The battery of our small quadcopter lies on a smooth plastic deck under a strap, and it mustn't slide. Please design the layer between them.

Take the datum on the deck's top, midway between two screw holes that are 17 mm apart across the craft. The deck is 26 mm wide with 1 mm edge chamfers and runs from 10 mm ahead to 49 mm aft. A cable slot begins 42.8 mm aft and must stay open. So must a 6 mm circle round each screw hole, where a camera holder is sometimes fitted.

The pack is 60 × 31 mm and weighs 74 g. It lies in one of two places: from 21 mm ahead to 39 mm aft, or from 4 to 64 mm aft. The layer stays on the deck and serves both. Flight pushes the pack sideways with up to 3 N; a hard landing presses it down with 73 N. Dry outdoor use, 0 to 40 °C. We build 100 a year.

Friction is the whole job, so natural rubber: at a coefficient of 0.6, the 3 N side push needs only 5 N of strap force.

One pad serves both pack positions if it is long enough. I make it 50 mm, from 8 mm ahead of the datum to 42 mm aft, which stops 0.8 mm short of the cable slot. The pack then rests on 47 mm of it in the forward place and 38 mm in the aft one. A width of 22 mm keeps it 1 mm inside the deck's chamfers, and the corners are rounded to 3 mm so that they don't peel.

The two screw holes fall inside that outline. Round-ended notches 7 mm wide, cut in from the edges, leave them free, with 10 mm of rubber between the notches to keep the pad in one piece.

It is a single flat outline in 1.5 mm sheet, so it is laser-cut with no die to pay for, and glued to the deck.

CAD program (CadQuery, mm):

```python
"""Grip pad.

The origin is the middle of the pad's underside, 17 mm aft of the datum between the screw holes; +x points aft.
BOSS_X, DECK_HOLE_X and GRIP_X count from the craft's middle, 7 mm aft of that datum.
"""

import cadquery as cq

BOSS_X = -30
DECK_HOLE_X, DECK_HOLE_SPAN = BOSS_X + 23, 17
GRIP, GRIP_X, GRIP_CORNER, GRIP_NOTCH = (50, 22, 1.5), 10, 3, 7  # carries the pack in both places; two notches leave the holder's holes free

notches = (
    cq.Workplane("XY")
    .pushPoints([(DECK_HOLE_X - GRIP_X, side * GRIP[1] / 2) for side in (1, -1)])
    .slot2D(GRIP[1] - DECK_HOLE_SPAN + GRIP_NOTCH, GRIP_NOTCH, 90)
    .extrude(GRIP[2])
)

pad = (
    cq.Workplane("XY")
    .box(*GRIP, centered=(True, True, False))
    .edges("|Z")
    .fillet(GRIP_CORNER)
    .cut(notches)
)

result = pad
```
